- Covers an upright M18 sensor that watches for the edge of a sliding table. Datum: the sensor's axis on the mounting surface; X along the travel, Y back, Z up, mm.
- Sensor nose 16.6 diameter, its face at Z 26; a lock nut 24 across flats reaches Z 5.
- Table underside passes at Z 30. At rest its edge stands at X 24.5, and the hood must then lift off.
- Threads for two M4 screws at (−54, −37) and (6, −37).
- A stop finger travels along X over the screws, between Y −53 and −29, its lower end at Z 6.
- A buffer, 16 diameter and 16 high, stands at (−74, −45.5).
- The mounting surface ends at X −83 and Y 32.5.
- Knocks by hand only; dry indoor use.
- 400 a year.

Screws in front with a finger passing over them, and the sensor behind, suggest a Z: a low foot, a wall and a roof. It is laser cut from 2 mm S235, bent twice and powder coated.

The roof's top is at Z 26, level with the sensor's face, which leaves 4 mm under the table. Its 19 mm window gives the nose 1.2 mm all round. The wall's front stands at Y −27.5, 1.5 mm behind the finger. The foot is only 2 mm thick, so a button head on it ends near Z 4.2, under the finger at Z 6.

A notch of 18 x 8 mm in the foot's corner clears the buffer. The hood is 102 mm long and ends at X 20, 4.5 mm short of the resting table, so it lifts straight up once its two screws are out. The roof's rear edge is free, which is enough for a cover.

The part in CadQuery (millimetres):

```python
"""Sensor hood. Its origin lies on the mounting surface, at the left end of the wall's front: X -82, Y -27.5 from the sensor's axis.
HOOD_X, HOOD_Y, SENSOR_X and SENSOR_Y are counted from the middle of the whole platform."""

import cadquery as cq

CLEARANCE = {3: 3.4, 4: 4.5, 5: 5.5, 6: 6.6, 18: 18.5}
BEND_R = 2
HOOD_W, HOOD_H, HOOD_T = 57, 26, 2
HOOD_L, HOOD_FOOT, HOOD_NOTCH = 102, 16, (18, 8)
HOOD_X, HOOD_Y = -174, 40
HOOD_SCREWS = [(x, -9.5) for x in (28, 88)]
SENSOR_X = -92
SENSOR_Y = 67.5
WINDOW_D = 19
WINDOW = (SENSOR_X - HOOD_X, SENSOR_Y - HOOD_Y)

t = HOOD_T
outer_r = BEND_R + t

# A sheet's section, with the bend radius at its inner and outer corners.
hood = (
    cq.Workplane("YZ")
    .moveTo(-HOOD_FOOT, 0)
    .lineTo(t - outer_r, 0)
    .tangentArcPoint((t, outer_r), relative=False)
    .lineTo(t, HOOD_H - outer_r)
    .tangentArcPoint((outer_r, HOOD_H - t), relative=False)
    .lineTo(HOOD_W, HOOD_H - t)
    .lineTo(HOOD_W, HOOD_H)
    .lineTo(outer_r, HOOD_H)
    .tangentArcPoint((0, HOOD_H - outer_r), relative=False)
    .lineTo(0, outer_r)
    .tangentArcPoint((-BEND_R, t), relative=False)
    .lineTo(-HOOD_FOOT, t)
    .close()
    .extrude(HOOD_L)
)

screw_holes = cq.Workplane("XY").pushPoints(HOOD_SCREWS).circle(CLEARANCE[4] / 2).extrude(HOOD_T)
notch = (  # room for the buffer
    cq.Workplane("XY")
    .moveTo(0, -HOOD_FOOT)
    .rect(*HOOD_NOTCH, centered=False)
    .extrude(HOOD_T)
)
window = (
    cq.Workplane("XY")
    .workplane(offset=HOOD_H)
    .moveTo(*WINDOW)
    .circle(WINDOW_D / 2)
    .extrude(-HOOD_T)
)

result = hood.cut(screw_holes).cut(notch).cut(window)
```
